A hand-operated needle valve throttles the air motor of a portable drum mixer, and this part is the moving member that shuts the air off and sets the speed steplessly over 5 mm of lift. Measured upward from the edge of the Ø5 mm seat, the brass body has a Ø7 mm chamber up to 6 mm and an M8 × 1 thread from there to 20.4 mm; above the thread come a 1 mm washer with a 6.2 mm hole, a 6 × 2 mm O-ring in a Ø9.4 mm recess from 21.4 to 24 mm, a gland nut with a 6.2 mm hole up to 27 mm, and a knob whose bore, 5 mm wide and 6 mm deep, starts at 29.5 mm when the valve is shut. The air is wet, oily and at up to 7 bar, the part must hold any setting and never blow out, the seat must be the narrowest point when open, and 1,000 are needed a year.

The stem must meter air, seal and stay captive. I turn it from free-cutting brass, which doesn't rust in wet air.

- **Needle:** a 40° cone closes on the seat's edge. Its tip, Ø3.2 mm, reaches 2.5 mm into the seat. At full lift it leaves a gap of about 34 mm² around it, more than the seat's 19.6 mm², so the stem doesn't choke the open valve.
- **Thread:** M8 × 1 gives five turns for the 5 mm of lift, and its shallow helix holds the setting. Needle and thread are cut in one chucking, so the cone meets the seat centrally.
- **Captive shoulder:** air pushes the stem out with 0.7 × 28.3 = 20 N. The thread ends 15.4 mm above the seat in a shoulder wider than the washer's hole, which it meets after 5 mm. Only the O-ring lies between washer and gland nut, so a hard turn of the knob can lift the stem up to 0.7 mm more, until the ring fills its recess and stops it.
- **Shank:** it is Ø6 mm and plain, long enough for the O-ring to stay on it throughout the lift.
- **Top:** a knurled pin, Ø5.03 × 5 mm, takes the knob as a press fit.

The model, in build123d:

```python
"""Valve stem. Threaded needle, drawn shut on its seat, whose edge is at z = 4; the knob's seat is knurled."""

from math import radians, tan
from build123d import *

PRESS = 0.03                            # interference of the small pressed-on pieces
STEM_THREAD = (8, 1)
VALVE_TOP = 28
SEAT_D = 5
SEAT_Z = 4
STEM_D, STEM_THREAD_L, NEEDLE_ANGLE, NEEDLE_L, VALVE_LIFT = 6, 8.5, 20, 2.5, 5
PACKING_DEPTH = 3.6
KNOB_Z = 33.5
KNOB_SEAT = (5, 6)


def outline(points, plane=Plane.XZ):
    """A face through (u, v) or (u, v, corner radius); on XZ it is a half section to revolve about Z."""
    face = Face(Wire.make_polygon([p[:2] for p in points]))
    for u, v, r in (p for p in points if len(p) == 3):
        face = face.fillet_2d(r, [face.vertices().sort_by_distance((u, v, 0))[0]])
    return plane * (face if face.normal_at().Z > 0 else -face)


STEM_SHOULDER = VALVE_TOP - PACKING_DEPTH - VALVE_LIFT
STEM_TIP, STEM_THREAD_START, STEM_TOP = SEAT_Z - NEEDLE_L, STEM_SHOULDER - STEM_THREAD_L, KNOB_Z + KNOB_SEAT[1] - 1

slope, r, thread, knob = tan(radians(NEEDLE_ANGLE)), STEM_D / 2, STEM_THREAD[0] / 2, (KNOB_SEAT[0] + PRESS) / 2
needle = r - 0.2
with BuildPart() as stem:
    revolve(outline([(0, STEM_TIP), (SEAT_D / 2 - (SEAT_Z - STEM_TIP) * slope, STEM_TIP), (needle, SEAT_Z + (needle - SEAT_D / 2) / slope), (needle, STEM_THREAD_START),
                     (thread, STEM_THREAD_START + thread - needle), (thread, STEM_SHOULDER), (r, STEM_SHOULDER), (r, KNOB_Z - 0.5), (r - 0.2, KNOB_Z), (knob, KNOB_Z),
                     (knob, STEM_TOP - 0.5), (knob - 0.3, STEM_TOP), (0, STEM_TOP)]), Axis.Z)

result = stem.part
```
